Design the adjustable seat for a spring that balances a prosthetic forearm. Everything lies on one axis; measure from the near face of the finger wheel.

The wheel is acetal, 9 mm wide, threaded M12 × 1, and can only turn. Behind it stands a 6 mm plate with a 12.4 mm hole that has a flat 5.35 mm from the axis. A 7.9 mm rod slides through the middle. The spring's end guide has a 17.8 mm flange, whose back is 16 mm ahead of the wheel at the normal setting.

From there the seat should move at least 5 mm forward and 10 back. It must stop before 8.4 mm forward, where the guides in the spring's two ends would meet; the spring itself would go solid at 10. The spring pushes with up to 160 N. The wearer turns the wheel by finger, indoors. 24 a year.

The seat must slide without turning while the wheel drives it, and let the rod through. That makes it a threaded tube, turned in free-cutting brass, which runs well in acetal.

The bore is 8 mm. A 17.8 mm flange, 2 mm thick, backs the spring guide fully. The M12 × 1 thread ends in a relief behind the flange.

A milled flat 5.2 mm from the axis runs in the plate's hole with 0.15 mm of play and leaves 1.2 mm of wall. It starts 12 mm behind the flange, so its end meets the plate after 11 mm of backward travel and stops the sleeve there.

Forward travel ends at a circlip in a groove near the tail, after just under 6 mm. The groove leaves 0.8 mm of wall, which is enough: the spring's force passes through the thread and not through the clip. The clip takes only what a finger adds by turning the wheel on against the stop, and even 300 N would be just 14 MPa in that wall.

CAD program (FreeCAD, mm):

```python
"""Balancer sleeve. z runs backward, from 17 mm ahead of the wheel's near face at the normal setting; the flange starts at z = 1."""

import FreeCAD as App
import Part
from FreeCAD import Vector


def block(xs, ys, zs):
    return Part.makeBox(xs[1] - xs[0], ys[1] - ys[0], zs[1] - zs[0], Vector(xs[0], ys[0], zs[0]))


def spun(profile):
    """Revolves corners (radius, z) about z."""
    points = [Vector(r, 0, z) for r, z in profile]
    face = Part.Face(Part.makePolygon(points + points[:1]))
    return face.revolve(Vector(0, 0, 0), Vector(0, 0, 1), 360)


SPRING_FLANGE = 1
SLEEVE_LENGTH = 40
SLEEVE_FLAT = 5.2
SLEEVE_FLAT_FROM = 15
SLEEVE_GROOVE = (4.8, 37.8, 38.9)  # for DIN 471 size 10, which ends the setting 2.5 mm before the spring's guides meet
SLEEVE = [(4, SPRING_FLANGE), (8.9, SPRING_FLANGE), (8.9, 3), (5.3, 3), (5.3, 5), (6, 5), (6, 35.8), (5, 36.8), (5, SLEEVE_GROOVE[1]), SLEEVE_GROOVE[:2], SLEEVE_GROOVE[::2], (5, SLEEVE_GROOVE[2]),
          (5, SLEEVE_LENGTH), (4, SLEEVE_LENGTH)]

sleeve = spun(SLEEVE)
sleeve = sleeve.cut(block((-7, -SLEEVE_FLAT), (-7, 7), (SLEEVE_FLAT_FROM, SLEEVE_LENGTH)))

result = sleeve
Part.show(result)
```
